Each jaw of a spring-loaded phone clamp slides on two of these. Measure from the outside of the clamp's end wall, inward, with the jaw shut against it; sizes in mm.

The jaw has a hole 1.97 across and 5 deep, to be pressed on for good. The end wall is 1.2 thick with a 2.2 hole. Inside, a channel 3.3 across holds a compression spring, 2.4 bore and 3.1 outside, that must push the part inward. At 18 the channel widens to 4 and runs on through the far wall, which ends at 41. Behind it the opposite jaw leaves a pocket to 42.8. The step at 18 must stop the jaw after 22.5 of travel.

Users pull a jaw against that stop with up to 50 N, 11 mm in front of the plane of the two parts. It shows when the jaw is open, and hands touch it. 800,000 a year.

The pull is off centre, and that sets the material. 50 N at 11 mm makes 550 N mm, or 275 on each rod. In a 2 mm rod that is 275 / 0.785 = 350 MPa, about where soft stainless yields. Hardened 420 stands it easily, and polished it also resists hands and rubs little.

The rod is headed from annealed wire, then hardened. The head is 3.8 mm across: it passes the 4 mm channel, catches the 3.3 mm step and backs the spring. Its underside lies at 40.5 mm when shut, which gives the 22.5 mm of travel. With 2 mm of height it ends at 42.5, 0.3 short of the pocket's floor.

The shank is 45.5 mm long, so its last 5 mm fill the jaw's hole. That end is knurled to hold in the plastic and has a 0.3 mm chamfer to enter it.

The part in CadQuery (millimetres):

```python
"""Guide rod. The head's underside is z = 0; the far end is knurled."""

import cadquery as cq

ROD_D = 2
ROD_L = 45.5
ROD_HEAD_D = 3.8
ROD_HEAD_H = 2

head = (
    cq.Workplane("XY")
    .circle(ROD_HEAD_D / 2)
    .extrude(-ROD_HEAD_H)
    .faces("<Z")
    .edges()
    .fillet(0.3)
)
rod = (
    cq.Workplane("XY")
    .circle(ROD_D / 2)
    .extrude(ROD_L)
    .faces(">Z")
    .edges()
    .chamfer(0.3)
)

result = head.union(rod)
```
